3,000 times a year, a vacuum capacitor needs a piece that joins its alumina insulator to the metal end plate above, tight for life, with 1 bar outside and vacuum inside. Taking the insulator's upper end face as zero, the insulator is 53.5 mm outside and 45 mm inside with 0.2 mm chamfers; the end plate is a 34.5 mm disc resting at 22.5 mm, with a 29.95 mm boss reaching 6.5 mm down; and a 4 mm exhaust tube with a 7.2 mm flare inside leaves at 15.2 mm height and 22.6 mm from the axis, pointing 30.6° above horizontal. A 36 mm bellows moves inside below 16 mm, a terminal plate lies above 25.5 mm, nothing may reach more than 35 mm to any side of the axis, and all joints are made at 800 °C, from which alumina shrinks far less than metal.

The hard part is cooling. From 800 °C, copper shrinks more than alumina by about 10 × 10⁻⁶ × 780 × 53.5 = 0.4 mm across the joint. A stiff ring would load the ceramic, so this is a thin shell of soft oxygen-free copper with a flat lip that can yield. The atmosphere asks little of it: 0.1 × 24.75 / 0.8 = 3 MPa round the wall.

It is deep drawn from 0.8 mm sheet, with rounded bends, and both holes are pierced afterwards. The lip is then lapped to 0.6 mm. That makes it flat, and cuts into the bend's curve, so the seal on the insulator widens from about 1.2 to 1.9 mm.

Between the 49.5 mm wall and the crown runs a cone square to the exhaust tube. The tube's 4.1 mm hole is therefore round, and lies on the straight part of the cone. The crown has a 30 mm hole for the boss, with a flat ring round it for the end plate. The outside is silver plated once the body is sealed.

The model, in build123d:

```python
"""Upper collar."""

from math import atan2, cos, sin, tan
from build123d import *

PLAY = 0.05  # braze gap all round the exhaust tube, added to its hole
INSULATOR_D = 53.5
COLLAR_T, LIP_R, KNEE_R, CROWN_R = 0.6, 0.6, 5, 1.8
UPPER_D, UPPER_H, UPPER_KNEE, UPPER_CROWN_D = 49.5, 22.5, 11.5, 36.5
UPPER_T = 0.8  # the sheet; the lip is lapped down to COLLAR_T, for a seal 1.9 wide
END_BOSS_D = 30
EXHAUST_Z = 15.2  # on the upper collar's cone
EXHAUST_D = 4
CONE = atan2((UPPER_D - UPPER_CROWN_D) / 2, UPPER_H - UPPER_KNEE)
EXHAUST = Plane((0, (EXHAUST_Z - UPPER_KNEE) * tan(CONE) - UPPER_D / 2, EXHAUST_Z),
                x_dir=(0, sin(CONE), cos(CONE)), z_dir=(0, -cos(CONE), sin(CONE)))


def drawn(points, radii, thickness):
    """A deep-drawn shell from the corners of its outside, rim first."""
    with BuildPart() as shell:
        with BuildSketch(Plane.XZ):
            with BuildLine():
                FilletPolyline(*points, radius=radii)
                offset(amount=thickness, side=Side.LEFT)
            make_face()
        revolve(axis=Axis.Z)
    return shell.part


def upper_shell(thickness=UPPER_T):
    r = UPPER_D / 2
    corners = [(INSULATOR_D / 2, COLLAR_T), (r, COLLAR_T), (r, UPPER_KNEE), (UPPER_CROWN_D / 2, UPPER_H), (0, UPPER_H)]
    return drawn(corners, [LIP_R, KNEE_R, CROWN_R], thickness)


with BuildPart() as collar:
    add(upper_shell())
    split(bisect_by=Plane.XY)  # the lapped seal face
    Hole(END_BOSS_D / 2)
    with BuildSketch(EXHAUST):
        Circle(EXHAUST_D / 2 + PLAY)
    extrude(amount=2 * UPPER_T, both=True, mode=Mode.SUBTRACT)

result = collar.part
```
